- Shelf for the control electronics inside a drone's hub.
- Datum: the hub's centre, x right, y back.
- It stands on four M3 threaded pillars, 6 mm across, at ±30, ±30 mm, 20 mm above a power board that is live at 52 V.
- It carries three boxes, stuck on with foam pads: a flight controller 73 x 46 mm at the centre, a power module 53 x 34 mm at y −48, and a receiver 51 x 38 mm at y +48. Together they weigh 145 g.
- For service it must lift out, with its boxes, through a round opening 160 mm across directly above.
- The bay is closed and dry; there is vibration from the rotors.
- One per drone, 60 a year.

A live board lies underneath, so the shelf should insulate. Phenolic laminate 2 mm thick does, and it is stiff enough for 145 g on pillars 60 mm apart. It is routed flat.

The three boxes in a row reach from y −65 to +67, which sets the length at 140 mm. The width of 92 mm holds the 73 mm controller with a margin for fingers and leads.

The outline must also pass the round opening. With 14 mm corner radii the farthest point is 78.5 mm from the centre, so 1.5 mm is left all round; square corners would reach 84 mm and jam.

The four 3.4 mm holes fall clear of the boxes, so the screws can be reached from above without taking any box off.

The part in CadQuery (millimetres):

```python
"""Deck."""

import cadquery as cq

CLEAR = {3: 3.4, 4: 4.5, 5: 5.5, 6: 6.6}
THIN_T = 2
STACK = 30
DECK = (92, 140)
STACK_AT = [(sx * STACK, sy * STACK) for sx in (-1, 1) for sy in (-1, 1)]


def panel(size, corner, holes):
    sheet = (
        cq.Workplane("XY")
        .box(*size, THIN_T, centered=(True, True, False))
        .edges("|Z")
        .fillet(corner)
    )
    for d, places in holes.items():
        sheet = sheet.cut(
            cq.Workplane("XY").pushPoints(places).circle(d / 2).extrude(THIN_T)
        )
    return sheet


def make_deck():
    return panel(DECK, 14, {CLEAR[3]: STACK_AT})


result = make_deck()
```
